A mini stapler needs a slider that keeps its staple strip pressed forward. Measure back from the nose stops and up from the channel floor.

1. The channel is 13 mm wide inside with 0.8 mm walls. Each wall has a slot 2 mm high, centred 4.2 mm up, from 13.7 to 43.3 mm back. The slider must be held by these slots and go in from above.
2. Staples are 12.7 mm wide, 6 mm high and 0.4 mm thick. The last one must still be pressed on the stops, and a 25 mm strip must fit.
3. With no staples left, a 0.4 mm blade comes down along the stops and must be able to push the slider back.
4. An extension spring of 0.3 mm wire, 3.5 mm outside, pulls with up to 2.6 N from about 8 mm up. It hooks on well behind the strip. Its front end is on the cover, so it pulls up and back once that is open.
5. A 2.4 mm pin crosses the channel 49 mm back, 3.5 mm up.
6. A cover, hinged on the pin, lies 10.2 mm up. Its sides come down inside the channel walls to 6.4 mm up. Round the pin, hinge lugs leave only the middle 8 mm of the channel free.

Yearly need: 500,000.

It must slide dry and snap into place, which suits injection-moulded acetal.

The body is an inverted U, 12.6 mm wide and 6 mm high, so it pushes on the staple's legs. Its 1.1 mm legs are free behind the front bridge and can spring inward. Each has a lug standing out 0.8 mm, with a sloping lower face that leads it into the channel. Going in bends each leg 0.6 mm, a strain under 3%.

The lugs are 3.6 mm long, so the 29.6 mm slots allow 26 mm of travel. At the front the slider stops 0.3 mm from the nose, less than one wire. A 0.6 mm chamfer on its top front edge lets the blade wedge it back when empty.

A narrow tail carries the spring's hook 26 mm behind the front. The tail's underside is 4.9 mm above the floor, so it passes 0.2 mm over the pin when the slider is fully back. The hook opens downward.

CAD program (FreeCAD, mm):

```python
"""Pusher: y runs back from its front face, z up from the pin's axis, 3.5 mm above the channel floor."""

import math

import FreeCAD as App
import Part
from FreeCAD import Vector

LEG = 6
FLOOR = -3.5
PUSHER_W, PUSHER_T, KEEL_W, KEEL_H, SKID_W = 12.6, 1.1, 1.7, 1.1, 3.6
PUSHER_NOSE = 0.6
PUSHER_TOP, PUSHER_UNDER = FLOOR + LEG, FLOOR + LEG - PUSHER_T
BRIDGE_L, PUSHER_L, TAIL_W, LUG_L, LUG_H, LUG_OUT = 7, 17, 6, 3.6, 1.4, 0.8
HOOK_Y, HOOK_BACK, HOOK_END, HOOK_LOW, HOOK_IN, HOOK_TOP = 24.7, 26, 27.9, 3.4, 4.6, 5.7  # open downward
KEEL = [(0, PUSHER_UNDER - KEEL_H), (PUSHER_L, PUSHER_UNDER - KEEL_H), (PUSHER_L + 3.5, PUSHER_UNDER),
        (HOOK_BACK, PUSHER_UNDER), (HOOK_BACK, HOOK_IN), (HOOK_BACK + 1, HOOK_IN), (HOOK_BACK + 1, HOOK_LOW),
        (HOOK_END, HOOK_LOW), (HOOK_END, HOOK_TOP), (HOOK_Y + 0.1, HOOK_TOP), (HOOK_Y, PUSHER_TOP), (0, PUSHER_TOP)]


def both(half):
    """A whole outline from its right half."""
    return half + [(-u, v) for u, v in reversed(half)]


def prism(points, direction):
    """The closed outline through the points, extruded."""
    return Part.Face(Part.makePolygon(points + points[:1])).extrude(direction)


def edge_at(shape, x, y, z):
    """The edge with its middle nearest to (x, y, z)."""
    return min(shape.Edges, key=lambda e: e.CenterOfMass.distanceToPoint(Vector(x, y, z)))


def corner(shape, y, z):
    """The edge along x through (y, z)."""
    return edge_at(shape, 0, y, z)


half, inner, z = PUSHER_W / 2, PUSHER_W / 2 - PUSHER_T, PUSHER_UNDER

# bridge and tail; behind the bridge the legs can spring in
outline = both([(half, 0), (half, PUSHER_L), (inner, PUSHER_L), (inner, BRIDGE_L),
                (TAIL_W / 2, BRIDGE_L), (TAIL_W / 2, HOOK_BACK)])
bridge = prism([Vector(x, y, z) for x, y in outline], Vector(0, 0, PUSHER_T))
middle = z + PUSHER_T / 2
bridge = bridge.makeFillet(0.5, [edge_at(bridge, x, BRIDGE_L, middle)
                                 for x in (-inner, -TAIL_W / 2, TAIL_W / 2, inner)])
bridge = bridge.makeFillet(1, [edge_at(bridge, x, HOOK_BACK, middle) for x in (-TAIL_W / 2, TAIL_W / 2)])
bridge = bridge.makeChamfer(PUSHER_NOSE, [corner(bridge, 0, PUSHER_TOP)])

# legs, drafted on all four sides
draft = (z - FLOOR) * math.tan(math.radians(0.6))
leg = Part.makeWedge(inner + draft, FLOOR, -PUSHER_L + draft, -PUSHER_L, inner,
                     half - draft, z, -draft, 0, half)
leg.rotate(Vector(0, 0, 0), Vector(1, 0, 0), 90)
leg = leg.makeChamfer(0.3, [edge_at(leg, half - draft, PUSHER_L / 2, FLOOR)])

# lugs with a lead-in
outline = [(half - 0.1, z - LUG_H), (half + LUG_OUT, z - 0.3), (half + LUG_OUT, z), (half - 0.1, z)]
lug = prism([Vector(x, PUSHER_L, h) for x, h in outline], Vector(0, -LUG_L, 0))

keel = prism([Vector(-KEEL_W / 2, y, h) for y, h in KEEL], Vector(KEEL_W, 0, 0))
for y, h, radius in [(HOOK_BACK, HOOK_IN, 0.3), (HOOK_BACK + 1, HOOK_IN, 0.3),
                     (HOOK_END, HOOK_TOP, 0.6), (HOOK_Y + 0.1, HOOK_TOP, 1)]:
    keel = keel.makeFillet(radius, [corner(keel, y, h)])
keel = keel.makeChamfer(PUSHER_NOSE, [corner(keel, 0, PUSHER_TOP)])

outline = both([(SKID_W / 2 - 0.05, FLOOR), (SKID_W / 2, z)])
skid = prism([Vector(x, BRIDGE_L, h) for x, h in outline], Vector(0, -PUSHER_T, 0))
skid = skid.makeFillet(SKID_W / 2 - 0.1, [edge_at(skid, x, BRIDGE_L - PUSHER_T / 2, FLOOR)
                                          for x in (-SKID_W / 2, SKID_W / 2)])

mirrored = [part.mirror(Vector(0, 0, 0), Vector(1, 0, 0)) for part in (leg, lug)]
result = bridge.multiFuse([leg, lug] + mirrored + [keel, skid]).removeSplitter()
Part.show(result)
```
